Four lead-acid batteries, 178 kg together, ride in the middle of the scrubber and must not shift when it brakes or crosses a sill. Design what they stand in.

They stand two by two, 4 mm apart at their rims, which fill 356 mm across and 596 mm along. Below the rims, which are the top 30 mm, the cases are 2 mm slimmer on every side, with a lengthwise groove 80 mm wide and 6 mm deep under each. The groove's middle is 90 mm from the machine's centre line. Datum: the batteries' middle, at the level of the supports. Two steel bars, each 200 mm long with M8 threads at ±70 mm, cross 232 mm ahead and 228 mm behind. The surrounding well is 384 mm wide and runs from 312 mm ahead to 308 mm behind.

The waste-water tank's wall forms the well's rear and must be tied here: M8 threads at ±120 mm, 95 mm up. Allow for acid drips and 2 g bumps. 2,000 a year.

One 4 mm S235 blank, laser-cut and folded up on all four sides, locates the batteries and needs no welding. The folds stop short of each other, so the corners stay open and spilt liquid runs out.

Inside it measures 368 x 608 mm, which leaves 8 mm round the group's feet for lowering it in. Left empty, that gap would let the batteries slide when the machine brakes, which they must not. So loose polypropylene strips, 45 mm high and nominally 8 mm thick, fill the gaps at their feet, along each lip and between the batteries: 8 + 172 + 8 + 172 + 8 mm make up the 368 mm across, and 8 + 292 + 8 + 292 + 8 mm the 608 mm along. Those along the lips have their lower outer edge bevelled by 4 mm, to clear the folds. The front and left strips go in first, and those between the batteries along with them, because the rims stand closer. The right and rear strips go in last, in the thickness that leaves no play. The rear one is 220 mm long, to pass between the heads of the tank's bolts. The others are 320 mm long in front, 560 mm at the sides, and one of 580 mm and two of 160 mm between the batteries. All end short of the corners, which still drain. The front and side lips are 45 mm high. The rear one rises to 115 mm, because it also takes the two bolts that tie the tank. Their heads stand in the 8 mm gap, so they should be low: 4.4 mm leaves 3.6 mm to the batteries, while a hexagon head on a washer takes 6.9 mm and leaves only 1.1 mm for lowering them in.

The side lips stiffen the floor between the bars. Under 1,746 N the middle carries about 71 N m on 4,725 mm³, or 15 MPa, and 30 MPa in a 2 g bump. Crosswise the floor works harder, because the batteries' outer feet stand about 53 mm beyond the bars' ends. There 437 N a side makes 23 N m, or 43 MPa if only 100 mm of floor at each bar carries it, and 87 MPa in the bump. S235 yields at 235 MPa, so it holds.

Low-headed M8 screws at ±70 mm lie in the grooves under the batteries, so nothing rocks. Powder coating resists the acid, as long as it is unbroken.

The model, in build123d:

```python
"""Battery tray, in the machine's coordinates: the front is towards -y, and the brief's datum lies at (0, 562, 395)."""

import math
from build123d import *

X, Y, Z = Vector(1, 0, 0), Vector(0, 1, 0), Vector(0, 0, 1)
ADD = Mode.ADD
CUT = Mode.SUBTRACT
WELL_Y0 = 250
WELL_Y1 = 870
WELL_Z = 395
SHEET = 4
BEARER_YS = (330, 790)


def shifted(points, by, closed=True):
    """A polygon moved to its right by that much, with the turn at each corner (+ to the left)."""
    spots, out = [Vector(p[0], p[1]) for p in points], []
    for k, p in enumerate(spots):
        before, after = (p - spots[k - 1]).normalized(), (spots[(k + 1) % len(spots)] - p).normalized()
        if not closed:
            before, after = after if k == 0 else before, before if k == len(spots) - 1 else after
        mitre = (before + after).cross(Z) / (1 + before.dot(after))
        out.append((p + mitre * by, math.atan2(before.cross(after).Z, before.dot(after))))
    return out


def outline(points, radius=0, grow=0):
    """The face of a polygon of corners (u, v) or (u, v, radius), grown all round."""
    if sum(a[0] * b[1] - a[1] * b[0] for a, b in zip(points, [*points[1:], points[0]])) < 0:
        points = points[::-1]
    corners, arcs = shifted(points, grow), []
    for k, (p, turn) in enumerate(corners):
        r = points[k][2] if len(points[k]) > 2 else radius
        r = max(r + grow * math.copysign(1, turn), 0) if r and abs(turn) > 1e-6 else 0
        back, on = (corners[k - 1][0] - p).normalized(), (corners[(k + 1) % len(corners)][0] - p).normalized()
        leg = r * math.tan(abs(turn) / 2)
        arcs.append((p + back * leg, p + (back + on).normalized() * r * (1 / math.cos(turn / 2) - 1) if r else None, p + on * leg))
    edges = []
    for (start, middle, end), following in zip(arcs, [*arcs[1:], arcs[0]]):
        if middle is not None:
            edges.append(Edge.make_three_point_arc(start, middle, end))
        if (following[0] - end).length > 1e-4:
            edges.append(Edge.make_line(end, following[0]))
    return Face(Wire(edges))


def strip(path, near, far, radius):
    """The polygon of bent sheet that lies from near to far on the right of a path; radius: inside its bends, unless a corner names its own."""
    def line(by):
        radii = [p[2] if len(p) > 2 else radius for p in path]
        return [(p.X, p.Y, abs(turn) > 1e-6 and r + (by - near if turn > 0 else far - by)) for (p, turn), r in zip(shifted(path, by, False), radii)]
    return line(near) + line(far)[::-1]


def band(path, thickness, radius=None):
    """The section of bent sheet that lies on the right of a path."""
    return outline(strip(path, 0, thickness, radius or thickness))


def extruded(axis, face, start, end):
    """A face, or a polygon, drawn out along "x" (u, v = y, z), "y" (x, z), "z" (x, y) or a plane's normal."""
    face = outline(face) if isinstance(face, list) else face
    plane = {"x": Plane.YZ, "y": Plane.XZ, "z": Plane.XY}[axis] if isinstance(axis, str) else axis
    way = -1 if isinstance(axis, str) and axis == "y" else 1
    return Solid.extrude(plane.offset(way * start) * face, plane.z_dir * way * (end - start))


def prism(axis, face, start, end, mode=ADD):
    add(extruded(axis, face, start, end), mode=mode)


def seat(point, way, across=None):
    """A place whose z points that way."""
    way = Vector(way).normalized()
    return Plane(Vector(point), across or (X if abs(way.X) < 1e-6 else Y if abs(way.Y) < 1e-6 else Z.cross(way)), way).location


def seats(points, way):
    return [seat(p, way) for p in points]


def holes(places, diameter, depth, above=0.0, mode=CUT):
    """Round holes down the z of each place."""
    add([at * Solid.make_cylinder(diameter / 2, depth + above, Plane.XY.offset(-depth)) for at in places], mode=mode)


def grid(us, vs, w=0, on=Location()):
    return [on * Pos(u, v, w) for u in us for v in vs]


def pair(u):
    return (u, -u)


TRAY_SCREWS = grid(pair(70), BEARER_YS, WELL_Z + SHEET)
TRAY_TIES = seats([(x, WELL_Y1 - SHEET, 490) for x in pair(120)], -Y)

# Loose plastic strips, pieces of their own, fill the 8 mm gaps at the batteries' feet
with BuildPart() as p:
    prism("y", band([(188, WELL_Z + 45), (188, WELL_Z), (-188, WELL_Z), (-188, WELL_Z + 45)], SHEET), WELL_Y0 + 26, WELL_Y1 - 22)
    prism("x", band([(WELL_Y1, 510), (WELL_Y1, WELL_Z), (WELL_Y1 - 40, WELL_Z)], SHEET), -165, 165)
    prism("x", band([(WELL_Y0 + 50, WELL_Z), (WELL_Y0 + 4, WELL_Z), (WELL_Y0 + 4, WELL_Z + 45)], SHEET), -165, 165)
    holes(TRAY_SCREWS + TRAY_TIES, 9, SHEET)

result = p.part
```
